One layer of the stator core of an eight-pole, three-phase servo motor; 140 of them make a 70 mm stack.

Requirements:
- Twelve coils, one round each tooth, of 27 turns of 0.71 mm wire. They are wound in place by a needle 2.35 mm thick.
- The rotor and a bearing, both 35 mm across, pass through the middle.
- Outside: an aluminium frame with a 66 H6 bore, heated by 150 K for assembly. The stack must be tight at 20 °C.
- A 4 mm pin in the frame reaches in to radius 31.8 mm. It sets the stack's angle, in line with a coil's centre, and carries 2.9 N m when the frame is hot.
- Mean field in the air gap about 0.75 T, at up to 267 Hz.
- The layers must hold together as one stack before winding.
- 840,000 a year.

At 840,000 a year a progressive die is the obvious route. The sheet is 0.5 mm M400-50A, coated with a varnish that bonds the stack.

A 36 mm bore leaves 0.5 mm round the rotor. Teeth are 4.4 mm wide with parallel sides: 9.4 mm of bore per tooth at 0.75 T puts about 1.6 T into them. Behind the slots about 3.3 mm of iron remains, enough for half a tooth's flux. The slot mouth is 2.8 mm, so the needle has 0.2 mm on each side.

The outside is 66.09 mm, held from 66.07 to 66.155 mm as the die wears. That is at least 0.05 mm of overlap, and the heated frame opens by 0.23 mm, more than the largest.

At about 90 °C the smallest overlap is gone, so the pin then holds the stack in a notch 4.1 mm wide. The notch lies behind a tooth, clear of the iron straight behind the slots. Between its corners and those of the slots on either side 2.1 mm of iron remains, so half a tooth's flux reaches about 1.7 T there. That is little more than in the teeth, and only over a short way, so it will do.

The part in CadQuery (millimetres):

```python
"""Stator lamination."""

from math import cos, radians, sin
import cadquery as cq

STATOR_BORE = 66
SLOTS = 12
SHEET_T = 0.5
SHRINK_FIT, GAP_D = 0.09, 36  # the front bearing passes through the bore
LOCK_ANGLE = 270
LOCK_D = 4
NOTCH_W, NOTCH_R = LOCK_D + 0.1, 31.5
TOOTH_W, SLOT_MOUTH, SLOT_TOP, SLOT_BOTTOM, SLOT_R, SLOT_TOP_R = 4.4, 2.8, 19.1, 29.4, 0.75, 0.5
HALF_SLOT = 180 / SLOTS


def flank(s):
    """Half the width of a slot, s from the axis."""
    return (s * sin(radians(HALF_SLOT)) - TOOTH_W / 2) / cos(radians(HALF_SLOT))


mouth = cq.Workplane("XY").box(SLOT_TOP + 1, SLOT_MOUTH, SHEET_T, centered=(False, True, False))
slot = (
    cq.Workplane("XY")
    .polyline([
        (SLOT_TOP, -flank(SLOT_TOP)),
        (SLOT_BOTTOM, -flank(SLOT_BOTTOM)),
        (SLOT_BOTTOM, flank(SLOT_BOTTOM)),
        (SLOT_TOP, flank(SLOT_TOP)),
    ])
    .close()
    .extrude(SHEET_T)
    .edges("|Z and <X").fillet(SLOT_TOP_R)
    .edges("|Z and >X").fillet(SLOT_R)
    .union(mouth)
)
notch = (
    cq.Workplane("XY")
    .box(2, NOTCH_W, SHEET_T, centered=(False, True, False))
    .edges("|Z and <X").fillet(0.3)
    .translate((NOTCH_R, 0, 0))
)

lamination = (
    cq.Workplane("XY")
    .circle((STATOR_BORE + SHRINK_FIT) / 2)
    .circle(GAP_D / 2)
    .extrude(SHEET_T)
)
for i in range(SLOTS):
    lamination = lamination.cut(slot.rotate((0, 0, 0), (0, 0, 1), (2 * i + 1) * HALF_SLOT))
lamination = lamination.cut(notch.rotate((0, 0, 0), (0, 0, 1), LOCK_ANGLE))

result = lamination
```
